An optical encoder on the back of a servo motor needs a lid that keeps out dust and water jets (IP55). Datum: the bracket's flat seal face on the axis, z rearward, y up; mm.

- Bracket: spigot Ø50.7, 3 high; M3 threads, 4.5 deep, at (15.5, 26) and every 90°.
- Seal: 1.5 nitrile sheet, to be squeezed to 1.15, lying inside the screws.
- Inside: encoder Ø47.4 up to z 20.4; two pins at (±18, 6.6) up to z 24.5; a plug and loop of cores, 10 wide, up to z 29; cores also rise at y 26.
- Lead outlet on top, centred at z 9, on a level seat at y 29.5: 24.4×11, corners R3.5, M2×8 screws at x ±9 reaching 2.8 deep. Cores pass at its centre.
- Outside: within the bracket's 60 square (flats 39, corner roots R5) and z 36.
- 50,000 a year.

The seal decides this part. Four feet, 6 mm across, stand 1.15 mm beyond the rim at the screws. They take the screw force metal to metal, so the squeeze doesn't depend on tightening torque. Rim and feet are milled in one set-up, which keeps the step between them accurate.

I choose die-cast A380: it keeps the rim stiff between four screws, screens the encoder and spreads its heat. Walls are 1.8 mm with 1° of outside draft, and the closed end lies at z 32.

Four bosses inside are bored to 50.8 mm and centre the cover on the bracket's spigot. Each screw head sits in a pocket 6 mm deep, within the outline.

The drafted top is milled level for the lead outlet, with a 5.8 mm hole for the cores. Ribs behind the wall give the M2 threads depth, so these holes stay blind and can't leak past the outlet's rubber.

The part in CadQuery (millimetres):

```python
"""Encoder cover. z = 0 is its milled rim, 1.15 behind the bracket's seal face, which is the brief's datum.
GASKET_Z, END_Z, COVER_Z, COVER_SEAT_Z and OUTLET_Z count from the motor's mounting face, 92.5 ahead of that datum."""

import math
import cadquery as cq

SIDE = 60
FLAT = 39  # width of each flat, between the corner reliefs
RELIEF_R = 5  # root of a relief: it clears the head of an M5 screw
EDGE_R = 1.5
DRAFT = 1  # outer faces of castings and mouldings
LOBE_X, LOBE_Y = 15.5, 26  # a screw lies in each lobe of the section
QUARTERS = (0, 90, 180, 270)
PITCH = {2: 0.4, 2.5: 0.45, 3: 0.5, 5: 0.8}
CLEAR = {2: 2.3, 2.5: 2.9, 3: 3.4}
DRILL_POINT = 140
GASKET_Z = 92.5
END_Z = 124.5
GASKET_GAP = 1.15
COVER_Z = GASKET_Z + GASKET_GAP
COVER_SPIGOT_D = 50.8
COVER_WALL, COVER_EDGE_R = 1.8, 0.8
COVER_SEAT_Z, POCKET_X, POCKET_Y, POCKET_R = 118.5, 10.5, 22.3, 3.5
COVER_CORE_D, COVER_CORE_L = 4.2, 20
SEAL_STOCK, COVER_REGISTER_H = 0.3, 2.2  # left on the cast rim and feet for milling; the depth to which the bosses are milled for the spigot
COVER_BOSS_R, COVER_FOOT_D, COVER_RIB_W, COVER_RIB_Y = 4.8, 6, 4.4, 24.3
OUTLET_Z = 101.5
OUTLET_L = 24.4
OUTLET_W = 11
OUTLET_R = 3.5
OUTLET_SEAT_Y = 29.5
OUTLET_SCREW = 9
OUTLET_THREAD, COVER_WAY_D = 3.5, 5.8


def polar(radius, angle):
    return radius * math.cos(math.radians(angle)), radius * math.sin(math.radians(angle))


def turned(point, angle):
    c, s = polar(1, angle)
    return point[0] * c - point[1] * s, point[0] * s + point[1] * c


def lean(height, angle=DRAFT):
    return height * math.tan(math.radians(angle))


def tap_drill(d):
    return d - PITCH[d]


def drill_depth(d, thread):
    return thread + 1.6 * PITCH[d]


def drill_tip(d):
    return d / 2 / math.tan(math.radians(DRILL_POINT / 2))


COVER_SCREWS = [turned((LOBE_X, LOBE_Y), a) for a in QUARTERS]


def rounded_rect(width, height, radius, x=0, y=0):
    return cq.Sketch().rect(width, height).vertices().fillet(radius).reset().moved(cq.Location((x, y, 0)))


def housing_outline(inset=0, edge=EDGE_R):
    """The square with four relieved corners that flange, frame, bracket and cover share."""
    return (
        cq.Sketch()
        .rect(SIDE - 2 * inset, SIDE - 2 * inset)
        .rarray(SIDE + FLAT, SIDE + FLAT, 2, 2)
        .rect(SIDE + 2 * inset, SIDE + 2 * inset, mode="s")
        .reset()
        .vertices("not (>X or <X or >Y or <Y)")
        .fillet(RELIEF_R + inset)
        .reset()
        .vertices(">X or <X or >Y or <Y")
        .fillet(edge)
        .reset()
    )


def tapped_hole(d, thread):
    """The room of a blind tapped hole, from z = 0 down."""
    r, depth = tap_drill(d) / 2, drill_depth(d, thread)
    return (
        cq.Workplane("XZ")
        .polyline([(0, 0), (d / 2, 0), (d / 2, -thread), (r, -thread), (r, -depth), (0, -depth - drill_tip(2 * r))])
        .close()
        .revolve(360, (0, 0, 0), (0, 1, 0))
    )


COVER_H, COVER_SEAT = END_Z - COVER_Z, COVER_SEAT_Z - COVER_Z


def cover_corners(x, y, radius, z):
    """Four squares that reach outward from (x, y), one at each cover screw."""
    squares = [rounded_rect(20, 20, radius, *turned((x + 10, y + 10), a)) for a in QUARTERS]
    return cq.Workplane("XY", origin=(0, 0, z)).placeSketch(*squares)


def cover_pockets(x, y, radius, z, root):
    """Four drafted pockets whose floors lie at z, with a radius at the root."""
    return cover_corners(x, y, radius, z).extrude(10, taper=-3 * DRAFT).faces("<Z").edges().fillet(root)


RIM_Z = -SEAL_STOCK  # the rim as cast


def cover_room():
    depth = COVER_H - COVER_WALL - RIM_Z
    rim = cq.Workplane("XY", origin=(0, 0, RIM_Z))
    bosses = cover_corners(LOBE_X - COVER_BOSS_R, LOBE_Y - COVER_BOSS_R, COVER_BOSS_R - 0.5, RIM_Z).extrude(depth, taper=-1.5 * DRAFT)
    pockets = cover_pockets(POCKET_X - COVER_WALL, POCKET_Y - COVER_WALL, POCKET_R + COVER_WALL, COVER_SEAT - COVER_WALL, 1.2)
    ribs = rim.placeSketch(  # ribs for the outlet's screws
        rounded_rect(COVER_RIB_W, 8, 1.5, -OUTLET_SCREW, COVER_RIB_Y + 4),
        rounded_rect(COVER_RIB_W + 6, 8, 1.5, OUTLET_SCREW + 3, COVER_RIB_Y + 4),
    ).extrude(depth, taper=-1.5 * DRAFT)
    return (
        cq.Workplane("XY", origin=(0, 0, RIM_Z))
        .placeSketch(housing_outline(COVER_WALL, 2.2))
        .extrude(depth, taper=1.5 * DRAFT)
        .faces(">Z")
        .edges()
        .fillet(1)
        .cut(bosses)
        .cut(pockets)
        .cut(ribs)
    )


def cover_casting():
    """Die-cast, parted at its rim."""
    casting = (
        cq.Workplane("XY", origin=(0, 0, RIM_Z))
        .placeSketch(housing_outline())
        .extrude(COVER_H - RIM_Z, taper=DRAFT)
        .faces(">Z")
        .edges()
        .fillet(COVER_EDGE_R)
        .cut(cover_pockets(POCKET_X, POCKET_Y, POCKET_R, COVER_SEAT, 0.6))
        .cut(cover_room())
    )
    for x, y in COVER_SCREWS:  # feet take the screws' force and limit the gasket's squeeze
        base = cq.Vector(x, y, RIM_Z - GASKET_GAP)
        foot = cq.Solid.makeCone(COVER_FOOT_D / 2 + 0.1, COVER_FOOT_D / 2 + 0.2, GASKET_GAP, base)
        core = cq.Solid.makeCone(COVER_CORE_D / 2, COVER_CORE_D / 2 - lean(COVER_CORE_L, 1.5), COVER_CORE_L, base)
        casting = casting.union(foot).cut(core)  # cored, then drilled through
    return casting


OUTLET_SEAT = (OUTLET_L + 0.3, OUTLET_W + 0.3, OUTLET_R)

seat = cq.Plane(origin=(0, OUTLET_SEAT_Y, OUTLET_Z - COVER_Z), xDir=(-1, 0, 0), normal=(0, 1, 0))

# rim and feet are milled in one set-up
rim_cut = (
    cq.Workplane("XY")
    .rect(SIDE + 2, SIDE + 2)
    .pushPoints(COVER_SCREWS)
    .circle(COVER_FOOT_D / 2)
    .extrude(-2 * GASKET_GAP)
)
feet_cut = cq.Workplane("XY", origin=(0, 0, -GASKET_GAP)).rect(SIDE + 2, SIDE + 2).extrude(-GASKET_GAP)

cover = (
    cover_casting()
    .cut(rim_cut)
    .cut(feet_cut)
    .cut(cq.Workplane("XY").circle(COVER_SPIGOT_D / 2).extrude(COVER_REGISTER_H))  # the four bosses centre it on the bracket
    .cut(cq.Workplane("XY").pushPoints(COVER_SCREWS).circle(CLEAR[3] / 2).extrude(COVER_H, both=True))
    .cut(cq.Workplane(seat).placeSketch(rounded_rect(*OUTLET_SEAT)).extrude(1))  # a level seat on the drafted wall
    .cut(cq.Workplane(seat).circle(COVER_WAY_D / 2).extrude(-4))
)
for x in (-OUTLET_SCREW, OUTLET_SCREW):  # blind, so that no water passes the grommet by
    screw_hole = tapped_hole(2, OUTLET_THREAD).val().moved(seat.location * cq.Location((x, 0, 0)))
    cover = cover.cut(cq.Workplane(obj=screw_hole))

result = cover
```
